Design the soft cover for the upper shoulder of a 41 mm cat ball, between the hard ring round its charging cap and a second soft cover that takes over at Z 5.1 mm above the ball's centre. It lies on a hard dome of radius 19.3 and ends at the ring's undercut face, which runs from radius 12.5 at Z 14.7 out to radius 13.3 at Z 15.6; the dome has a groove 2.4 wide, centred on Z 5.1 with its floor at radius 17.5, whose upper half is free for this part and which is interrupted by two 2.0 mm keys at ±X. Claws, teeth and licks must find no loose edge, the neighbour's 52 tread flutes should seem to run on, and 200,000 are made a year.

Teeth and claws call for a tough, soft material, so the skin is compression-moulded silicone, 1.2 mm thick. That fills the step from the dome to the ball's 20.5 mm radius.

Both edges are bonded to the primed dome with silicone adhesive, and the lower one is held by shape as well. The upper edge is cut along the ball's radius, so it lies flat against the ring's undercut face. That face stops it from sliding toward the cap, but not from being lifted straight outward, so there the bond alone must hold against claws. The lower edge carries a bead that fills the upper half of the groove. The bead is moulded to radius 17.2 for a floor at 17.5, so it sits stretched and pulls itself in. Gaps in the bead, with 0.15 mm of play on each side, fit over the two keys and line the pattern up with the neighbour's.

The 52 flutes begin just above the seam, reach nearly 0.25 mm in depth within a millimetre, and run out at 30 degrees of latitude. That leaves plain skin next to the ring and at least 0.95 mm under each flute.

CAD program (FreeCAD, mm):

```python
"""Button skin."""

import math

import FreeCAD as App
import Part
from FreeCAD import Vector

BALL_R = 20.5
DRAFT = 1.0
ROOT_R = 0.4
SKIN = 1.2
LATCH_PLAY = 0.15
SEAM_Z, SEAM_BREAK = 5.1, 0.12
FLUTES = 52
FADE_DEPTH, FADE_R, FADE_RAMP, FADE_END = 0.25, 2.4, 20, 30  # shoulder flutes, which run out at that latitude
GROOVE_R, GROOVE_W, GROOVE_DRAFT, GROOVE_BREAK, GROOVE_KEY_W = 17.5, 2.4, 5, 0.15, 2.0  # under the seam; it takes the beads of both skins
BEAD_GRIP = 0.3  # the beads are stretched into the groove
SHELL_R = BALL_R - SKIN
RING_R = 13.3


def polar(r, angle):
    return r * math.cos(math.radians(angle)), r * math.sin(math.radians(angle))


def leg(radius, other):
    """The second coordinate of a point on a circle."""
    return math.sqrt(radius**2 - other**2)


def lean(height, angle=DRAFT):
    return height * math.tan(math.radians(angle))


def meridian(start, end):
    """An arc about the ball's centre."""
    middle = start + end
    middle.normalize()
    return Part.Arc(start, middle * start.Length, end).toShape()


RING_EDGE = Vector(RING_R, 0, leg(BALL_R, RING_R))
RING_FOOT = RING_EDGE * (SHELL_R / BALL_R)  # the ring overhangs the skin's edge


def shoulder_flute():
    """One shallow flute, deepest at the seam, that rises out of the sphere toward the pole."""
    start = math.degrees(math.asin(SEAM_Z / BALL_R))
    root, cos = BALL_R - FADE_DEPTH, math.cos(math.radians(FADE_END - start))
    behind = (BALL_R**2 - root**2) / (2 * (root - BALL_R * cos))
    half_w = 2.3 / 2
    side_x, outer_x = root + FADE_R - leg(FADE_R, half_w), BALL_R + 0.5
    low, high = Vector(side_x, -half_w, 0), Vector(side_x, half_w, 0)
    arc = Part.Arc(low, Vector(root, 0, 0), high).toShape()
    sides = Part.makePolygon([high, Vector(outer_x, half_w, 0), Vector(outer_x, -half_w, 0), low])
    profile = Part.Face(Part.Wire([arc] + sides.Edges))
    flute = profile.revolve(Vector(-behind, 0, 0), Vector(0, -1, 0), FADE_END - start)
    ramp = Part.makeBox(BALL_R, BALL_R, BALL_R, Vector(0, -BALL_R / 2, -BALL_R / 2))
    ramp.Placement = App.Placement(
        Vector(BALL_R, 0, SEAM_BREAK), App.Rotation(Vector(0, 1, 0), -FADE_RAMP)
    ) * ramp.Placement
    return flute.common(ramp).rotated(Vector(0, 0, 0), Vector(0, 1, 0), -start)


def skin_bead():
    """One skin's share of the groove: what lies over the seam, parted by two keys that line the skins' flutes up."""
    floor_r, key_w = GROOVE_R - BEAD_GRIP, GROOVE_KEY_W / 2 + LATCH_PLAY
    edge_r = leg(SHELL_R, SEAM_Z + GROOVE_W / 2) - GROOVE_BREAK
    floor_w, edge_w = (GROOVE_W / 2 + lean(r - GROOVE_R, GROOVE_DRAFT) for r in (floor_r, edge_r))

    # rounded corner between the floor and the drafted shoulder
    root_r = ROOT_R / 2 + BEAD_GRIP
    root_x = floor_r + root_r
    root_z = SEAM_Z + floor_w + lean(root_r, GROOVE_DRAFT) - root_r / math.cos(math.radians(GROOVE_DRAFT))
    corner = []
    for angle in (180, 135 + GROOVE_DRAFT / 2, 90 + GROOVE_DRAFT):
        x, z = polar(root_r, angle)
        corner.append(Vector(root_x + x, 0, root_z + z))

    # the outer side ends within the skin
    sides = Part.makePolygon([
        corner[2],
        Vector(edge_r, 0, SEAM_Z + edge_w),
        Vector(edge_r + SKIN / 2, 0, SEAM_Z + edge_w + SKIN / 2),
        Vector(leg(SHELL_R + SKIN / 4, SEAM_Z), 0, SEAM_Z),
        Vector(floor_r, 0, SEAM_Z),
        corner[0],
    ])
    profile = Part.Face(Part.Wire([Part.Arc(*corner).toShape()] + sides.Edges))
    bead = profile.revolve(Vector(0, 0, 0), Vector(0, 0, 1), 360)

    wide, narrow = key_w + lean(GROOVE_R), key_w - lean(GROOVE_R)
    outline = [
        (0, -wide), (2 * GROOVE_R, -narrow), (2 * GROOVE_R, narrow),
        (0, wide), (-2 * GROOVE_R, narrow), (-2 * GROOVE_R, -narrow), (0, -wide),
    ]
    keys = Part.Face(Part.makePolygon([Vector(x, y, SEAM_Z - GROOVE_W) for x, y in outline]))
    return bead.cut(keys.extrude(Vector(0, 0, 2 * GROOVE_W)))


outside_foot = Vector(leg(BALL_R, SEAM_Z), 0, SEAM_Z)
inside_foot = Vector(leg(SHELL_R, SEAM_Z), 0, SEAM_Z)
section = Part.Wire([
    meridian(outside_foot, RING_EDGE),
    Part.LineSegment(RING_EDGE, RING_FOOT).toShape(),
    meridian(RING_FOOT, inside_foot),
    Part.LineSegment(inside_foot, outside_foot).toShape(),
])
skin = Part.Face(section).revolve(Vector(0, 0, 0), Vector(0, 0, 1), 360)
skin = skin.fuse(skin_bead()).removeSplitter()

flute = shoulder_flute()
for i in range(FLUTES):
    skin = skin.cut(flute.rotated(Vector(0, 0, 0), Vector(0, 0, 1), (180 + 360 * i) / FLUTES))

result = skin
Part.show(result)
```
